- Hand knob that sets a taping machine's track width through a screw of 4 mm lead. Every tape width lies a whole number of turns from a stop, 15 turns in all, so the operator must see when a turn is complete.
- Distances run along the shaft from the sloping front panel. A fixed housing, 33 mm across, ends at 20 mm. The 10 mm shaft ends at 34 mm and has a flat, 4.5 mm from its axis, from 21.3 mm to the end.
- Torque: 30 N of drag at 35% screw efficiency takes 30 × 4 / (2π × 0.35) = 55 N mm.
- A table passes overhead. At 39 mm from the panel its underside is 33.5 mm straight above the shaft's axis, which rises at 30°, and fingers need about 20 mm between.
- Indoor use, several changes a day. Build rate: 120 a year.

The overhead table limits the diameter. At 32 mm the knob leaves 33.5 − 16 × cos 30° = 19.6 mm for the fingers. The 55 N mm then needs only 55 / 16 = 3.4 N at the rim, so a plain turned rim grips well enough.

One groove, 3.5 mm wide and 1 mm deep, runs along the rim. Each time it returns to the same place, a whole turn is done. An M4 set screw on the shaft's flat keeps the groove from creeping round, which would spoil that reading. The screw is 10 mm long in 11 mm of wall and ends 1.5 mm below the surface, away from the fingers.

The 10 mm bore is blind, so the front face is closed. It is 14.7 mm deep and clears the shaft's end by 1 mm. The back face runs 0.3 mm off the housing and does not rub.

The knob is turned from 6061 bar, and the groove is milled. Anodising keeps the aluminium from marking hands. Both rims are chamfered 0.8 mm.

The model, in CadQuery:

```python
"""Knob."""

import cadquery as cq

LEAD_IN = 0.4

JOURNAL = 10
KNOB_BOSS = 20
KNOB_Z, KNOB_D, KNOB_SHAFT_END = (KNOB_BOSS + 0.3, 39), 32, 34
KNOB_FLOOR, KNOB_MARK = KNOB_SHAFT_END + 1, KNOB_D / 2 - 1
KNOB_SCREW_D, KNOB_SCREW_Z = 4, 28

base = cq.Workplane("XY", origin=(0, 0, KNOB_Z[0]))
height = KNOB_Z[1] - KNOB_Z[0]

knob = base.circle(KNOB_D / 2).extrude(height).faces("|Z").edges().chamfer(0.8)

# index groove: every tape width lies a whole number of turns from the 8 mm stop
groove = base.center(0, KNOB_MARK).box(3.5, KNOB_D - KNOB_MARK, height, centered=(True, False, False), combine=False)
knob = knob.cut(groove)

# A reamed or bored hole, with a lead-in
knob = knob.cut(base.circle(JOURNAL / 2).extrude(KNOB_FLOOR - KNOB_Z[0]))
knob = knob.faces("<Z").edges("%CIRCLE").edges(cq.selectors.RadiusNthSelector(0)).chamfer(LEAD_IN)

# Tapped hole for the grub screw, through to the bore
screw_hole = cq.Workplane("YZ", origin=(0, 0, KNOB_SCREW_Z)).circle(KNOB_SCREW_D / 2).extrude(KNOB_D)
result = knob.cut(screw_hole)
```
